- Middle shaft of a two-stage gearbox: driven by a keyed wheel, it drives the output wheel.
- Positions run from the housing's joint face toward the output.
- Ball bearing, 25 bore x 17, from −18 to −1, then a 6 mm spacer.
- Driven wheel: bore 28, from 5 to 41, key 8 x 7 x 32.
- Output wheel: centred at 119, 50 wide, 90 mm away; 54 teeth, module 2.5, 20° pressure angle, 13.54° left-hand helix, profile shift −0.35. Wanted ratio 3.375.
- Roller bearing, 25 bore x 17, from 155 to 172.
- Peak 142 Nm; 6.9 kN tangential and 1.7 kN axial force at the output wheel; 640 rpm, both ways, in oil.
- Flanks can't be finished after hardening. 1,500 a year.

A ratio of 3.375 to 54 teeth gives a pinion of only 16. Its roots lie 18.3 mm from the axis. On a keyed 28 mm seat the keyway would reach 17.3 mm and leave 1 mm of rim, so the teeth are cut on the shaft itself.

The whole shaft is 31CrMoV9: turned, hobbed, then nitrided, which needs no quench and leaves the teeth as the hob cut them. The seats are ground last, between centres.

- **Body:** 36 mm, just under the tooth roots, so the hob runs out over it at both ends. It also forms the shoulders for the wheel and the roller bearing.
- **Pinion:** 54 mm wide, 2 mm more than its wheel at each side. A profile shift of +0.35 thickens its teeth and cancels the wheel's −0.35, which keeps the 90 mm centres.
- **Wheel seat:** starts 1 mm inside the wheel, so the spacer presses on the wheel and not on the shaft's step.

CAD program (FreeCAD, mm):

```python
"""Countershaft. z = 0 is its ball-bearing end, 18 mm ahead of the housing's joint face; z runs toward the output."""

import FreeCAD as App
import Part
from FreeCAD import Vector
from math import acos, atan, cos, degrees, pi, radians, sin, tan

CENTRES = 90
SEAT_FIT, WHEEL_FIT = 0.01, 0.03  # k6 under bearings, whose bores run 0 to 0.01 small; p6 under gears
KEY_FIT = 0.03
PINION_1, WHEEL_1 = (2, 27, 30, -1, 0), (2, 59, 26, 1, 0)
PINION_2, WHEEL_2 = (2.5, 16, 54, 1, 0.35), (2.5, 54, 50, -1, -0.35)
HELIX = {a[0]: degrees(acos(a[0] * (a[1] + b[1]) / 2 / CENTRES)) for a, b in ((PINION_1, WHEEL_1), (PINION_2, WHEEL_2))}
PRESSURE_ANGLE, TOOTH_CHAMFER = 20, 1
BACKLASH = 0.08  # off each gear; the pinions' crowning and tip relief of 0.01 are not drawn
HUB_1 = (50, 10)
MESH_1, MESH_2 = 18, 119  # middles of the two meshes, behind the housing's joint face
WHEEL_1_KEY = (8, 7, 32, 4, 3.3)
COUNTER_Z = -18
COUNTER_STEPS = [(25 + SEAT_FIT, 24, True), (28 + WHEEL_FIT, 35, True), (36, 114, False), (25 + SEAT_FIT, 17, True)]
CHAMFER, ROOT_R = 1, 0.8
CENTRE_DEPTH = 4
PINION_2_Z = MESH_2 - PINION_2[2] / 2 - COUNTER_Z
COUNTER_KEYS = [(WHEEL_1_KEY, 28, MESH_1 + HUB_1[1] / 2 + 0.5 - COUNTER_Z)]


def polar(r, angle):
    return Vector(r * cos(radians(angle)), r * sin(radians(angle)), 0)


def edges_at(shape, r, z):
    return [e for e in shape.Edges if isinstance(e.Curve, Part.Circle)
            and abs(e.Curve.Radius - r) < 1e-3 and abs(e.CenterOfMass.z - z) < 1e-3]


def turned(points):
    """A body of revolution from (radius, z) points."""
    section = Part.makePolygon([Vector(r, 0, z) for r, z in points + points[:1]])
    return Part.Face(section).revolve(Vector(0, 0, 0), Vector(0, 0, 1), 360)


def pitch_radius(gear):
    return gear[0] * gear[1] / 2 / cos(radians(HELIX[gear[0]]))


def lead(gear):
    return gear[3] * 2 * pi * pitch_radius(gear) / tan(radians(HELIX[gear[0]]))


def gear_profile(gear, hub=(0, 0)):
    """Outside of a gear blank, from the face without a hub."""
    tip, width = pitch_radius(gear) + gear[0] * (1 + gear[4]), gear[2]
    rim = [(tip - TOOTH_CHAMFER, 0), (tip, TOOTH_CHAMFER), (tip, width - TOOTH_CHAMFER), (tip - TOOTH_CHAMFER, width)]
    r, end = hub[0] / 2, width + hub[1]
    return rim + [(r + 1, width), (r, width + 1), (r, end - CHAMFER), (r - CHAMFER, end)] * bool(r)


def teeth(gear):
    """Involute helical teeth from z = 0 to the face width, one of them on +X at z = 0."""
    module, count, width, hand, shift = gear
    r = pitch_radius(gear)
    angle = atan(tan(radians(PRESSURE_ANGLE)) / cos(radians(HELIX[module])))
    base, root, tip = r * cos(angle), r + (shift - 1.25) * module, r + (shift + 1.05) * module
    start = max(base, root + 0.45 * module)

    def half(radius):
        roll = acos(base / radius)
        return degrees((pi / 2 + 2 * shift * tan(radians(PRESSURE_ANGLE))) / count - BACKLASH / 2 / r + tan(angle) - angle - tan(roll) + roll)

    flank = [(root + up * module, half(start) + degrees((out + 1.3 / count) * module / root)) for up, out in ((0, 0.29), (0.12, 0.07))]  # the hob's root radius
    flank += [(radius, half(radius)) for radius in (start + (tip - start) * k / 5 for k in range(6))]
    edges = []
    for turn in (360 * k / count for k in range(count)):
        rise = [polar(radius, turn - a) for radius, a in flank]
        fall = [polar(radius, turn + a) for radius, a in flank]
        rise_curve, fall_curve = Part.BSplineCurve(), Part.BSplineCurve()
        rise_curve.interpolate(rise)
        fall_curve.interpolate(fall)
        edges += [
            rise_curve.toShape(),
            Part.makeLine(rise[-1], fall[-1]),
            fall_curve.toShape(),
            Part.makeLine(fall[0], polar(root, turn + 360 / count - flank[0][1])),
        ]
    axis = Part.Wire([Part.makeLine(Vector(0, 0, 0), Vector(0, 0, width))])
    helix = Part.makeHelix(abs(lead(gear)), width, r, 0, hand < 0)
    sweep = Part.BRepOffsetAPI.MakePipeShell(axis)
    sweep.setAuxiliarySpine(helix, True, 0)
    sweep.add(Part.Wire(edges), False, False)
    sweep.build()
    sweep.makeSolid()
    return sweep.shape()


def shaft_profile(steps, stock=0):
    """Outside of a stepped shaft as (radius, z) points, with a chamfer on the outer corner of each step, which takes all of a low one; stock is added to the ground seats."""
    points, z = [], 0
    for before, (d, length, ground), after in zip([(0,)] + steps, steps, steps[1:] + [(0,)]):
        r = d / 2 + stock * ground
        first, last = (rise if rise < CHAMFER else stock * ground + (CHAMFER if rise > 4 else CHAMFER / 2) for rise in ((d - before[0]) / 2, (d - after[0]) / 2))
        points += [(r - first, z), (r, z + first)] if before[0] < d else [(r, z)]
        z += length
        points += [(r, z - last), (r - last, z)] if after[0] < d else [(r, z)]
    return list(dict.fromkeys((round(r, 3), z) for r, z in points))


def centre_hole(z, way, depth=CENTRE_DEPTH):
    return Part.makeCone(depth * tan(radians(30)), 0, depth, Vector(0, 0, z), Vector(0, 0, way))


def shaft(steps, keys):
    points = shaft_profile(steps)
    body = turned([(0, 0), *points, (0, points[-1][1])])
    body = body.makeFillet(ROOT_R, [e for (r, z), (r0, _), (r1, _) in zip(points[1:], points, points[2:]) if r <= min(r0, r1)
                                    for e in edges_at(body, r, z)])
    for (width, _, length, depth, _), d, z in keys:
        x, r = d / 2 - depth, (width - KEY_FIT) / 2
        end = (length - KEY_FIT) / 2
        low, high = z - end + r, z + end - r
        p1, p2, p3, p4 = Vector(x, -r, low), Vector(x, r, low), Vector(x, r, high), Vector(x, -r, high)
        slot = Part.Wire([
            Part.Arc(p1, Vector(x, 0, z - end), p2).toShape(),
            Part.makeLine(p2, p3),
            Part.Arc(p3, Vector(x, 0, z + end), p4).toShape(),
            Part.makeLine(p4, p1),
        ])
        body = body.cut(Part.Face(slot).extrude(Vector(depth + 1, 0, 0)))
    return body


blank = turned([(0, 0), *gear_profile(PINION_2), (0, PINION_2[2])])
# half the teeth's twist keeps the blank's seam clear of the tooth chamfers
blank = blank.rotated(Vector(0, 0, 0), Vector(0, 0, 1), 180 * PINION_2[2] / lead(PINION_2))
pinion = blank.common(teeth(PINION_2)).translated(Vector(0, 0, PINION_2_Z))

part = pinion.fuse(shaft(COUNTER_STEPS, COUNTER_KEYS))
part = part.cut(centre_hole(0, 1))
part = part.cut(centre_hole(sum(step[1] for step in COUNTER_STEPS), -1))

result = part.removeSplitter()
Part.show(result)
```
